- Closes the servo bay in the underside of a drone's wing and tail panels; 240 a year.
- Datum at the servo's output, mm: x along its shaft, y aft, z up.
- The bay's opening is 55.4 square with 4.5 corner radii, centred at (−17, −7). A frame inside has its seat at z −6.6, in a recess 54.6 square with 4.3 corner radii, and M2 threads at (−39, −29) and (5, 15).
- The servo's case ends at z −5.
- The servo's arm, 2 thick and up to 7.6 wide, points down through the cover at x 0. It swings up to 31° one way and 25° the other about the shaft. The pushrod's clevis, 8 wide, is screwed to it 16 below the shaft.
- Trainees take the cover off to change servos.
- Air load: about 840 Pa. Sun and wet grass.

The cover is a flat plate that must come off easily and let the arm swing. I rout it from 1 mm ASA sheet, which stands sun and water; a laser would melt the edges and give off hydrogen cyanide. The air load totals 840 Pa × 54² mm² = 2.4 N, and against a push the frame supports the plate all round. Against suction only the screws hold it.

It is 54 mm square with 4 mm corners, which leaves 0.7 mm to the skin and 0.3 mm to the frame's recess on every side. It has a 2.4 mm hole for a screw at each corner. Two small screws at opposite corners are too few: at 2000 MPa stiffness, a suction of 840 Pa then lifts the two free corners about 2 mm into the airflow. With four, the corners stay down and the middle bows out by about 0.5 mm. Two of the holes match the frame's threads. At the other two, (−39, 15) and (5, −29), the frame is open, so I ask its designer for two more corner pads there, 11 × 10 mm, with M2 threads.

The arm's slot is 22 × 3.6 mm. At the cover's outer face, 7.6 mm below the shaft, a 31° swing moves the arm's centre 7.6 × tan 31° = 4.6 mm. Its half width adds about 4 mm, so it needs almost 9 mm on that side, and the slot gives 11 on both. Across its thickness the arm has 0.8 mm on each side. A wider slot would only let in more dirt. The clevis can't pass the slot, so its screw comes out before the cover does, as a new servo needs anyway, and goes back with threadlocker.

CAD program (CadQuery, mm):

```python
"""Servo cover. z = 0 is the middle of its thickness, 7.1 mm below the servo's output."""

import cadquery as cq

M2_CLEAR = 2.4
ARM_THICK = 2
BAY_CENTRE = (-17, -7)
BAY_SIZE = 54
COVER_THICK, COVER_SCREWS = 1, [(-39, -29), (5, 15), (-39, 15), (5, -29)]  # all four corners, against suction

openings = (
    cq.Workplane("XY")
    .slot2D(22, ARM_THICK + 1.6, 90)
    .pushPoints(COVER_SCREWS)
    .circle(M2_CLEAR / 2)
    .extrude(COVER_THICK, both=True)
)

cover = (
    cq.Workplane("XY")
    .box(BAY_SIZE, BAY_SIZE, COVER_THICK)
    .edges("|Z")
    .fillet(4)
    .translate((*BAY_CENTRE, 0))
    .cut(openings)
)

result = cover
```
